We need the coloured top of a toy quadcopter, styled like a sports car. Origin: ground, craft's centre; nose toward −y; mm.
- Lower half: meets at z 32. 1.4 mm screws come from below at (±11.4, −42), 31 inboard of every rotor and 55 inboard of the rear ones.
- Rotors: (±72.5, ±72); arms 38° from x in front, 34° behind. Two more screws each, 4.4 outboard and ±12 across, clamp the drive.
- Drive: its tube, 7.2 across at z 47.5 on the rotor's axis, must not rock. Its motor, 8.5 across, 11.1 inboard, top at z 47.9, must stay down and keep cool.
- Guard prongs: 4.2 wide, 3.4 high above the seam, ±7.5 across.
- Tail lens: 12.4 wide at y 15, 34 at y 55. Nose lens: a band with two eyes.

Propellers sweep above z 58. 100,000 a year.

The top has to style the craft, close its arms and steady four drives. One ABS injection moulding with 1 mm walls does all three, and parts at the seam without slides.

On each rotor's axis a flared neck surrounds the drive's tube with a 7.6 mm bore. Inside it, three tapered crush ribs grip the tube 0.08 mm tight, so it can't rock on its two screws. Beside the neck, a cap covers the motor. A rib in it stops 0.4 mm above the can and keeps the motor down, and four slots let cooling air through. The cap's top, at z 51.5, stays at least 6.5 mm below the propellers.

Screw bosses start at 3.2 mm and widen upward for draft. Eight of them reach 0.8 mm below the seam as spigots, which line up the halves. Notches give the guard's prongs 0.15 mm of play, and ribs above them take the load. The lens windows are 0.2 mm larger all round than the panes.

The model, in build123d:

```python
"""Upper shell."""

import math
from functools import cache
from itertools import accumulate
from build123d import *

WALL = 1.0
SEAM = 32
ROTOR_X, ROTOR_Y = 72.5, 72
FRONT_SWEEP, REAR_SWEEP = 38, 34
FLANK_TOP = 49
OUTLINE = [((0, -61.5), (0, -55)), ((9, -61), (7, -54.5)), ((17, -58.5), (12.5, -53)), ((23, -51), (17, -47.5)),
           ((27, -40), (20.5, -38)), ((29.5, -27), (22.5, -26)), ((29, -14), (21, -16)), ((25.5, -3), (12.5, -5)),
           ((24, 9), (6.5, 8)), ((24, 21), (5, 21)), ((24, 34), (6.5, 34)), ((24, 46), (11, 44)),
           ((23.5, 54), (14, 49.5)), ((20, 58.5), (12.5, 53)), ((11, 59.5), (7, 54)), ((0, 59.5), (0, 54))]
ROOF = [(-66, 34.2), (-48, 42), (-30, 46.6), (-12, 47.8), (6, 46.2), (24, 43.3), (42, 40.4), (66, 36.6)]  # y, z
ROOF_RADIUS = 200
FENDER = [(12, 0.2), (13, 0.6), (14.5, 0.9), (16, 0.8), (21, 0.2), (26, 0), (26, 0), (26, 0), (26, 0)]
FIN = [(8, 7.5, 45.2, 9), (22, 10.6, 45.2, 9), (36, 14.8, 43.4, 7), (50, 19.2, 41.2, 3), (64, 23, 39, 1.2)]  # y, x, crest, skirt
FIN_CREST = 1.6
BELLY = 12
NOSE_BAND = [(0, -58.3), (8, -57.8)]
EYE = [(14.6, -56.2), (14.3, -50), (16, -43), (19.8, -38.5), (22.6, -41.5), (22.2, -48), (20.6, -53)]
TAIL_WINDOW = [(0, 15), (6.2, 15), (17, 55), (17, 63), (0, 63)]
LENS_PLAY = 0.2
FRONT_ARM = [(-72, 11.5, 9.4), (-60, 10.8, 8.8), (-48, 8.4, 7.4), (-36, 7.6, 6.9), (-24, 7.3, 6.7), (-10, 7.2, 6.6)]
REAR_ARM = [(-72, 12, 7.4), (-60, 10.5, 7.4), (-48, 8.4, 7.1), (-36, 7.6, 6.8), (-24, 7.3, 6.7), (-10, 7.2, 6.6)]
ARM_KEEL = 4.2
POD_R, POD_TOP, POD_EDGE, POD_FLAT = 15.5, 41.5, 5, 13
NECK_R, NECK_WAIST_R, NECK_FOOT_R, NECK_TOP, NECK_BORE = 4.9, 5.9, 8.2, 47.5, 7.6
CRUSH_ANGLES, CRUSH_GRIP, CRUSH_CREST = (60, 180, 300), 0.08, 0.25  # ribs in the neck that grip the gear housing's tube
CAP_R, CAP_LONG, CAP_TOP = 6.2, 2, 51.5
VENT_WIDE, VENT_FLOOR = 1.6, 46
SCREW_LONG = 6
PILOT = 1.1
BOSS = 3.2
SPIGOT, SHELL_SEAT, EAR_SEAT = 0.8, 30, 29.3
NOSE_SCREW, ARM_SCREW_U, ROOT_SCREW_U = (11.4, -42), -31, -55
EAR_U = 4.4
EAR_W = 12
MODULE = 0.35
PINION_TEETH = 9
GEAR_TEETH = 55
MESH_CLOSE = 0.07
CENTRES = MODULE * (PINION_TEETH + GEAR_TEETH) / 2 - MESH_CLOSE
MOTOR_LONG = 20
MOTOR_Z = 27.9
MOTOR_PLAY = 0.4
TUBE_D = 7.2
PRONG_W, PRONG_WIDE, PRONG_TIP, PRONG_TOP, PRONG_PLAY = 7.5, 4.2, 6.4, 35.4, 0.15
FROM_X = (Align.MIN, Align.CENTER)
SIDES = (1, -1)


def tan(degrees):
    return math.tan(math.radians(degrees))


def polar(r, angle, z=0):
    return Vector(r * math.cos(math.radians(angle)), r * math.sin(math.radians(angle)), z)


def station(side, end):
    sweep = FRONT_SWEEP if end < 0 else REAR_SWEEP
    return Pos(side * ROTOR_X, end * ROTOR_Y) * Rot(Z=end * (sweep if side > 0 else 180 - sweep))


def along(pod, u, w=0):
    """The plan position of a point of a pod or its arm."""
    return tuple((pod * Pos(u, w)).position)[:2]


def both(x, y):
    return [(x, y), (-x, y)]


def ring(half):
    """The corners of a closed outline, from those of its left half."""
    return [Vector(*p) for p in half] + [Vector(-p[0], p[1]) for p in half[-2:0:-1]]


PODS = [station(1, -1), station(-1, -1), station(-1, 1), station(1, 1)]
ARMS = [FRONT_ARM, FRONT_ARM, REAR_ARM, REAR_ARM]
EARS = [(EAR_U, EAR_W), (EAR_U, -EAR_W)]
EAR_ANGLE = math.degrees(math.atan2(EAR_W, EAR_U))
EAR_SCREWS = [along(pod, *at) for pod in PODS for at in EARS]
SHELL_SCREWS = [*both(*NOSE_SCREW), *(along(pod, ARM_SCREW_U) for pod in PODS), *(along(pod, ROOT_SCREW_U) for pod in PODS[2:])]


def pins(spots, d, z0, z1, draft=0.0):
    """Round posts or holes, d across at z0, that narrow toward z1."""
    end = d - 2 * abs(z1 - z0) * tan(draft)
    low, high = (d, end) if z1 > z0 else (end, d)
    base = lambda x, y: Plane((x, y, min(z0, z1)))
    return [Solid.make_cone(low / 2, high / 2, abs(z1 - z0), base(*p)) if draft else Solid.make_cylinder(d / 2, abs(z1 - z0), base(*p)) for p in spots]


def pad(x, y, wide, long, z0, z1, draft=1.0, angle=0):
    """A drafted block, wide x long at z0, that narrows toward z1."""
    less = 2 * abs(z1 - z0) * tan(draft)
    return Solid.make_loft([Pos(x, y, z) * Rot(Z=angle) * Wire.make_rect(wide - k, long - k) for z, k in ((z0, 0), (z1, less))], ruled=True)


def slab(z0, z1):
    return Solid.make_box(400, 400, z1 - z0, Plane((-200, -200, z0)))


RIM, RIDGE = (points[10:] + points[:10] for points in (ring([row[k] for row in OUTLINE]) for k in (0, 1)))
STEPS = [0, *accumulate(math.sqrt((b - a).length) for a, b in zip(RIM, RIM[1:] + RIM[:1]))]


def contour(points, z, insets):
    """A closed curve at height z, each of whose points is moved inward."""
    curve = Edge.make_spline(points, periodic=True, parameters=STEPS).geom_adaptor()
    ways = [Vector(curve.DN(s, 1).Coord()).normalized() for s in STEPS[:-1]]
    moved = [p + Vector(-way.Y, way.X) * inset + Vector(0, 0, z) for p, way, inset in zip(points, ways, insets)]
    return Wire([Edge.make_spline(moved, periodic=True, parameters=STEPS)])


def flanks(t):
    high, levels = FLANK_TOP - SEAM, []
    for f in (-0.08 - t / 60, 0.18, 0.45, 0.72, 0.98 - t / 25):
        lean, rate = 0.25 * f + 0.75 * f * f, 0.25 + 1.5 * f
        insets = [t * math.hypot(1, (q - p).length * rate / high) for p, q in zip(RIM, RIDGE)]
        levels.append(contour([p + (q - p) * lean for p, q in zip(RIM, RIDGE)], SEAM + f * high, insets))
    return Solid.make_loft(levels)


def under_roof(t, half=36):
    line, sections = Edge.make_spline([(0, y, z) for y, z in ROOF]), []
    for k, (crease, swell) in enumerate(FENDER):
        point, way = line @ (k / 8), line % (k / 8)
        y, z = point.Y + t * way.Z, point.Z - t * way.Y
        at = lambda x, lift=0: (x, y, z - x ** 2 / 2 / ROOF_RADIUS + lift)
        left, right = ([at(s * crease), at(s * (crease + 5), swell), at(s * half, -9 * swell)] for s in SIDES)
        below = Wire.make_polygon([left[2], (half, y, BELLY), (-half, y, BELLY), right[2]], close=False)
        sections.append(Wire([*(Edge.make_three_point_arc(*arc) for arc in (right[::-1], (right[0], at(0), left[0]), left)), *below.edges()]))
    return Solid.make_loft(sections)


@cache
def canopy(t):
    return flanks(t) & under_roof(t)


def fin(side):
    foot = SEAM - 0.5
    return Solid.make_loft([Wire.make_polygon([(side * (x + w), y, z) for w, z in ((-1.8, foot), (skirt, foot), (FIN_CREST / 2, top), (-FIN_CREST / 2, top))])
                            for y, x, top, skirt in FIN])


def arm(rows, t, up):
    """The upper (up = 1) or lower (up = -1) half of an arm."""
    sections = []
    for u, half, high in rows:
        w, z = half - 1.03 * t, SEAM + up * ((high if up > 0 else ARM_KEEL) - t)
        foot, knee = SEAM - up * (0.7 + t / 4), SEAM + 0.8 * (z - SEAM)
        left, right = ([(u, s * w, foot), (u, s * (w - 0.25), knee), (u, s * 0.8 * w, z), (u, 0, z)] for s in SIDES)
        sections.append(Wire([Edge.make_bezier(*left), Edge.make_bezier(*right[::-1]), Edge.make_line(right[0], left[0])]))
    return Solid.make_loft(sections)


def pod_plan(inset):
    """A circle with a flat on its outer side, where the guard sits."""
    with BuildSketch() as plan:
        Circle(POD_R - inset)
        with Locations((POD_FLAT - inset, 0)):
            Rectangle(POD_R, 3 * POD_R, align=FROM_X, mode=Mode.SUBTRACT)
        fillet(plan.vertices(), 6.5 - inset)
    return plan.sketch


def pod_top(t):
    """The dome of a pod, with the shaft's neck and the motor's cap."""
    with BuildPart() as cap:
        with BuildSketch(Plane.XY.offset(SEAM + 2)):
            with Locations((-CENTRES - CAP_LONG / 2, 0)):
                SlotCenterToCenter(CAP_LONG, 2 * (CAP_R - t))
        extrude(amount=CAP_TOP - t - SEAM - 2, taper=1)
        fillet(cap.edges().group_by(Axis.Z)[-1], 2 - t)
    with BuildPart() as dome:
        past = 1.6 + t / 4
        extrude(Pos(0, 0, SEAM - past) * pod_plan(t - past * tan(3)), POD_TOP - t - SEAM + past, taper=3)
        fillet(dome.edges().group_by(Axis.Z)[-1], POD_EDGE - t)
        with BuildSketch(Plane.XZ):
            with BuildLine():
                flare = ThreePointArc((NECK_R - t, NECK_TOP - t), (NECK_WAIST_R - 0.9 * t, POD_TOP + 2 - 0.5 * t), (NECK_FOOT_R - 0.6 * t, POD_TOP - 0.2 - t))
                Polyline(flare @ 1, (0, POD_TOP - 3), (0, NECK_TOP - t), flare @ 0)
            make_face()
        revolve(axis=Axis.Z)
        add(cap.part)
        if t == 0:
            add(pad(-NECK_R - 0.6, 0, 3, 5, NECK_TOP - 0.4, POD_TOP, -3))  # a web closes the cleft between neck and cap
    return dome.part


def upper_skin(t):
    top = pod_top(t)
    with BuildPart() as skin:
        add(canopy(t))
        add([pod * (top + arm(rows, t, 1)) for pod, rows in zip(PODS, ARMS)])
        if t == 0:
            add([fin(side) for side in SIDES])
    return skin.part


def nose_window(grow):
    """The band round the nose and both eyes, in plan."""
    eye = Edge.make_spline([Vector(*p) for p in EYE])
    rim = [Vector(*p) + Vector(0, 0, 1).cross(eye.tangent_at(eye.param_at_point(p))) * grow for p in EYE]
    rim[0] += Vector(0, grow)
    band = [Vector(x, y + grow) for x, y in NOSE_BAND] + rim[:1]
    with BuildSketch() as plan:
        with BuildLine():
            Spline(band)
            Spline(rim)
            Polyline(rim[-1], rim[-1] + Vector(5, -5), (rim[-1].X, -66), (0, -66), band[0])
        make_face()
        mirror(about=Plane.YZ)
    return plan.sketch


def plan_of(half, grow=0.0):
    with BuildSketch() as plan:
        Polygon(*ring(half), align=None)
        if grow:
            offset(amount=grow, kind=Kind.INTERSECTION)
    return plan.sketch


def column(plan):
    return Solid.extrude(Pos(0, 0, SEAM - 5) * plan.face(), (0, 0, 25))


def vents():
    """Four cooling slots round the top of each motor cap."""
    slots = []
    for angle in (50, 130, 230, 310):
        at = polar(5.6, angle) + Vector(-CENTRES - CAP_LONG * (90 < angle < 270), 0)
        slots.append(pad(at.X, at.Y, 4, VENT_WIDE, VENT_FLOOR, CAP_TOP + 1, -3, angle))
    return [pod * slot for pod in PODS for slot in slots]


def prong_slots(reach=POD_FLAT + 2, grow=0.0):
    """Two notches in the flat of each pod take the guard's prongs."""
    top, wide = PRONG_TOP + PRONG_PLAY + grow, PRONG_WIDE + 2 * (PRONG_PLAY + grow)
    return [pod * pad((PRONG_TIP + 3 + reach) / 2, s * PRONG_W, reach - PRONG_TIP - 3, wide, top, SEAM - 1, -3) for pod in PODS for s in SIDES]


def upper_bosses():
    """Screw bosses, their ties to the pods' walls, and ribs: along each arm, over each prong, and in each cap to keep the motor in its seat."""
    ties = [pad(u * 1.1, w * 1.1, 2.6, 2.2, SEAM + 1, POD_TOP, -0.6, math.copysign(EAR_ANGLE, w)) for u, w in EARS]
    keepers = [pad((PRONG_TIP + POD_FLAT) / 2, s * PRONG_W, POD_FLAT - PRONG_TIP, WALL, PRONG_TOP + PRONG_PLAY, POD_TOP, -0.6) for s in SIDES]
    in_pod = [*pins(EARS, BOSS, SEAM - 0.5, POD_TOP, -0.6), *ties, *keepers,
              pad((ARM_SCREW_U + ROOT_SCREW_U) / 2, 0, ARM_SCREW_U - ROOT_SCREW_U, 0.9, SEAM + 3.4, POD_TOP, -0.6),
              pad(3 - CENTRES, 0, 5.4, 1, MOTOR_Z + MOTOR_LONG + MOTOR_PLAY, CAP_TOP, -0.6)]
    return [pod * boss for pod in PODS for boss in in_pod] + pins(SHELL_SCREWS, BOSS, SEAM - SPIGOT, FLANK_TOP, -0.6)


def crush_ribs():
    """Three V ribs with a lead-in, inside each neck, grip the top of the gear housing's tube, so that the drive can't rock on its two ears."""
    top, foot = NECK_TOP - WALL / 2, NECK_R - WALL / 2
    sections = []
    for z, relief in ((top, 0), (top - 0.8, 0), (top - 2, 0.6)):
        crest = (TUBE_D - CRUSH_GRIP) / 2 + (NECK_TOP - z) * tan(1) + relief
        half = CRUSH_CREST / 2 + (foot - crest) * tan(30)
        sections.append(Wire.make_polygon([(crest, -CRUSH_CREST / 2, z), (foot, -half, z), (foot, half, z), (crest, CRUSH_CREST / 2, z)]))
    rib = Solid.make_loft(sections, ruled=True)
    return [pod * Rot(Z=angle) * rib for pod in PODS for angle in CRUSH_ANGLES]


with BuildPart() as room:
    add(upper_skin(WALL))
    add(upper_bosses(), mode=Mode.SUBTRACT)
with BuildPart() as shell:
    add(upper_skin(0))
    add(room.part, mode=Mode.SUBTRACT)
    add([slab(0, SEAM), *prong_slots()], mode=Mode.SUBTRACT)
    add(pins(SHELL_SCREWS, BOSS, SEAM - SPIGOT, SEAM, -0.6))
    for spots, seat in ((SHELL_SCREWS, SHELL_SEAT), (EAR_SCREWS, EAR_SEAT)):
        add(pins(spots, PILOT + 0.05, SEAM - 1, seat + SCREW_LONG + 0.7, 0.6), mode=Mode.SUBTRACT)
    add(pins([along(pod, 0) for pod in PODS], NECK_BORE, NECK_TOP - 2, NECK_TOP + 1), mode=Mode.SUBTRACT)
    add(crush_ribs())
    add(vents(), mode=Mode.SUBTRACT)
    add([column(nose_window(LENS_PLAY)), column(plan_of(TAIL_WINDOW, LENS_PLAY))], mode=Mode.SUBTRACT)

result = shell.part
```
